Air from the fan of a small robot vacuum leaves through the rear wall. We need the piece that fills that opening: 100,000 a year.

Datum: robot centre, floor at z 0, y to the rear. The wall's outer face has a radius of 144.5 at z 24 and leans in 3° going up; it is 3 thick. The opening is 96 wide at the bottom, 95 at z 50, with 4 mm upper corners. It is open at z 24, where the upper shell comes down on the lower one. Behind the wall, at x ±44, ribs of both shells end at y 131.8 (bottom) and 130.4 (top). The bottom ones stand up to z 25.5, the top ones hang down to z 49. Other ribs limit the room inside to x ±54.

The fan blows from x 14 to 38. Leave at least 700 mm² open, but stop a 4 mm rod. The outside must continue the wall's surface. Indoor dust, no load beyond a push of the hand.

The opening closes only when the two shells meet, so the piece can be trapped there and needs no screws. A 1.5 mm flange behind the wall reaches 3 mm past the opening at each side and 2.5 above it. It also hangs 3 mm down inside the lower shell. The ribs at x ±44 keep it from being pushed in.

It is injection moulded in ABS and pulled to the rear. The panel follows the wall's cone and narrows 1° outward, which is both its draft and its clearance in the opening.

The field is hollowed from behind to 1.8 mm. It has 31 cells of three rhombic holes, each about 8.7 mm², which makes 93 x 8.7 = 810 mm² open. A rhomb of 3.2 x 5.5 passes a rod of only 2.8 mm. All holes run along the pull, so no slide is needed.

The part in CadQuery (millimetres):

```python
"""Grille."""

import math
import cadquery as cq

WALL = 3.0  # of both shells
BODY_R = 144.5
SEAM_Z = 24.0
WALL_LEAN = 3.0  # degrees, of the side wall
GRILLE_W, GRILLE_TOP = 96.0, 50.0


def sin(degrees):
    return math.sin(math.radians(degrees))


def tan(degrees):
    return math.tan(math.radians(degrees))


def wall_r(z, inset=0):
    """Radius of the leaning side wall at height z."""
    return BODY_R - inset - (z - SEAM_Z) * tan(WALL_LEAN)


def leaning_band(outer, inner, z0, z1, start, arc):
    """Part of a cone between two depths under the side wall's face."""
    return (
        cq.Workplane("XZ")
        .polyline([(wall_r(z0, inner), z0), (wall_r(z0, outer), z0), (wall_r(z1, outer), z1), (wall_r(z1, inner), z1)])
        .close()
        .revolve(arc, (0, 0, 0), (0, 1, 0))
        .rotate((0, 0, 0), (0, 0, 1), start)
    )


pitch, back = 8.0, WALL + 0.3

# Outlines on "ZX" are in (z, x), extruded along +y
panel_z = SEAM_Z - 0.1
top_w = GRILLE_W / 2 - 0.6
bottom_w = GRILLE_W / 2 - 0.6 * (panel_z - (SEAM_Z - 5)) / (GRILLE_TOP - (SEAM_Z - 5))
panel_outline = (
    cq.Sketch()
    .polygon([(panel_z, -bottom_w), (GRILLE_TOP, -top_w), (GRILLE_TOP, top_w), (panel_z, bottom_w), (panel_z, -bottom_w)])
    .vertices(">X")
    .fillet(4)
)
panel = leaning_band(0, back + 1, SEAM_Z - 1, GRILLE_TOP + 1, 65, 50).intersect(
    cq.Workplane("ZX", origin=(0, 124, 0)).placeSketch(panel_outline).extrude(26, taper=1)
)

hollow_z0, hollow_z1 = SEAM_Z + 1.5, GRILLE_TOP - 1.6
hollow_outline = cq.Sketch().rect(hollow_z1 - hollow_z0, GRILLE_W - 2 * 1.8).vertices().fillet(2.5)
hollow = leaning_band(1.8, 8, SEAM_Z, GRILLE_TOP, 65, 50).intersect(
    cq.Workplane("ZX", origin=(0, 124, (hollow_z0 + hollow_z1) / 2)).placeSketch(hollow_outline).extrude(26, taper=1)
)

# each cell is three rhombs round a star, their outer tips cut off
rhomb = cq.Wire.makePolygon(
    [cq.Vector(x, y, 0) for x, y in ((0.5, 0), (2.1, -2.75), (3.5, -0.34375), (3.5, 0.34375), (2.1, 2.75))],
    close=True,
)
places = []
for row in (-1, 0, 1):
    count = 11 - abs(row)
    z = (SEAM_Z + GRILLE_TOP) / 2 + row * pitch * sin(60)
    for i in range(count):
        x = (i - (count - 1) / 2) * pitch
        for angle in (0, 120, 240):
            places.append(cq.Location(cq.Vector(z, x, 0), cq.Vector(0, 0, 1), angle))
cells = (
    cq.Workplane("ZX", origin=(0, 120, 0))
    .pushPoints(places)
    .eachpoint(lambda loc: rhomb.moved(loc), True)
    .extrude(30)
)

flange = leaning_band(back, back + 1.5, SEAM_Z - 3, GRILLE_TOP + 2.5, 65, 50).intersect(
    cq.Workplane("XY").box(GRILLE_W + 6, 30, 60).translate((0, 135, 30))
)
grille = flange.union(panel).cut(hollow).cut(cells)

result = grille
```
